This part closes the front of an underwater sound transmitter and radiates its 24 kHz into lake water.

Datum: the front edge of the plastic housing, on its axis.
- Housing: 80 mm outside, bore 66.1 mm, a shoulder 24.5 mm deep, then an M64 × 1.5 thread 13.5 mm long. It should take up as little vibration as possible.
- A foam ring, 80 × 66 × 3 mm, lies on the housing's edge and is to be squeezed to 2 mm.
- Behind the head sit piezo rings of 38 mm and a steel ring, 24.9 mm thick together. An M10 × 40 screw draws them against it with 20 kN.
- A nylon brush turns about an axis 68 mm off ours and sweeps radii of 30 to 106 mm. Its free tips lie 11.5 mm ahead of the datum.

It must keep water out at shallow depth, and be tightened from outside. 800 a year.

The head has to be light, stiff and a good conductor of sound, so it is 6061-T6, turned from both ends and hard anodised against the water and the brush.

To spare the housing, the part that vibrates hardly touches it. Behind the 80 mm face the body narrows to a 44 mm neck. From there a web 3 mm thick reaches out to a thin skirt, which carries the M64 thread. The web is meant to sit where the stack moves least; I estimate this for 24 kHz, and it must be tested. The front has 0.25 mm of play all round and floats in an O-ring, squeezed by 18 %.

The M10 screw engages about 15 mm of thread. At 20 kN that is about 56 MPa of shear.

The face is a dome 5.5 mm high. Its edge lies 12.5 mm ahead of the datum, so the bristles overlap it by 1 mm, and a 2 mm chamfer leads them on. Two 4 mm holes in the rim take a pin spanner.

The model, in CadQuery:

```python
"""Head. z points forward into the water; the datum, the housing's front edge, lies at z = 62."""

import math
import cadquery as cq

PITCH = {2.5: 0.45, 3: 0.5, 4: 0.7, 5: 0.8, 6: 1, 8: 1.25, 10: 1.5, 12: 1.75}
POINT = 0.3  # height of a drill's point over its diameter
TX_D = 80
TX_FACE = 80
TX_DOME = 5.5
TX_JOINT = 64
TX_RIM = 2  # the chamfer that leads the bristles onto the dome
TX_SEAT = 66.1
TX_THREAD = 64
NECK_D, NECK_ZS, CONE_Z, MOUNT_Z, SKIRT_BORE, SKIRT_Z = 44, (40, 44), 55, 37.5, 58, 27
TX_PLAY = 0.25
STACK_Z = 37
HEAD_TAP = 19
SPANNER_HOLE, SPANNER_Z = (4, 3), 69  # two holes for a pin spanner, opposite each other in the head's rim


def cap_radius(r, rise):
    return (r * r + rise * rise) / (2 * rise)


def blind(d, mouth, deep):
    """A tapped blind hole's outline from its mouth to the axis; deep is negative toward -z."""
    core, way = d - PITCH[d], math.copysign(1, deep)
    floor = mouth + deep + way * 3 * PITCH[d]
    return [(d / 2, mouth), (d / 2, mouth + deep), (core / 2, mouth + deep), (core / 2, floor), (0, floor + way * POINT * core)]


HEAD_GROOVE, HEAD_RELIEF = (62, 60.5, 3.15), (61.8, MOUNT_Z, 3.15)  # O-ring 62 x 2.5


def notch(r_above, groove, r_below):
    d, z, w = groove
    return [(r_above, z), (d / 2, z), (d / 2, z - w), (r_below, z - w)]


DOME_R = TX_D / 2 - TX_RIM
DOME_SPHERE = cap_radius(DOME_R, TX_DOME)
DOME_HALF = math.asin(DOME_R / DOME_SPHERE) / 2
DOME_MID = (DOME_SPHERE * math.sin(DOME_HALF), TX_FACE - DOME_SPHERE * (1 - math.cos(DOME_HALF)))

HEAD_FRONT = [(TX_D / 2, TX_FACE - TX_DOME - TX_RIM), (TX_D / 2, TX_JOINT)]
HEAD_LAND = TX_SEAT / 2 - TX_PLAY
HEAD_NECK = [(HEAD_LAND, CONE_Z), (NECK_D / 2, NECK_ZS[1]), (NECK_D / 2, NECK_ZS[0]), (HEAD_LAND, NECK_ZS[0])]
HEAD_SKIRT = [(SKIRT_BORE / 2 + 0.5, SKIRT_Z), (SKIRT_BORE / 2, SKIRT_Z + 0.5), (SKIRT_BORE / 2, STACK_Z)]
HEAD = [*HEAD_FRONT, (HEAD_LAND, TX_JOINT), *notch(HEAD_LAND, HEAD_GROOVE, HEAD_LAND), *HEAD_NECK, *notch(HEAD_LAND, HEAD_RELIEF, TX_THREAD / 2),
        (TX_THREAD / 2, SKIRT_Z + 1), (TX_THREAD / 2 - 1, SKIRT_Z), *HEAD_SKIRT, *blind(10, STACK_Z, HEAD_TAP)]

head = (
    cq.Workplane("XZ")
    .moveTo(0, TX_FACE)
    .threePointArc(DOME_MID, (DOME_R, TX_FACE - TX_DOME))
    .polyline(HEAD, includeCurrent=True)
    .close()
    .revolve(360, (0, 0), (0, 1))
)

hole_d, hole_deep = SPANNER_HOLE
hole_floor = TX_D / 2 - hole_deep
spanner_hole = (
    cq.Workplane("YZ", origin=(0, 0, SPANNER_Z))
    .polyline([(TX_D / 2, 0), (TX_D / 2, hole_d / 2), (hole_floor, hole_d / 2), (hole_floor - POINT * hole_d, 0)])
    .close()
    .revolve(360, (0, 0), (1, 0))
)

result = head.cut(spanner_hole).cut(spanner_hole.mirror("XZ"))
```
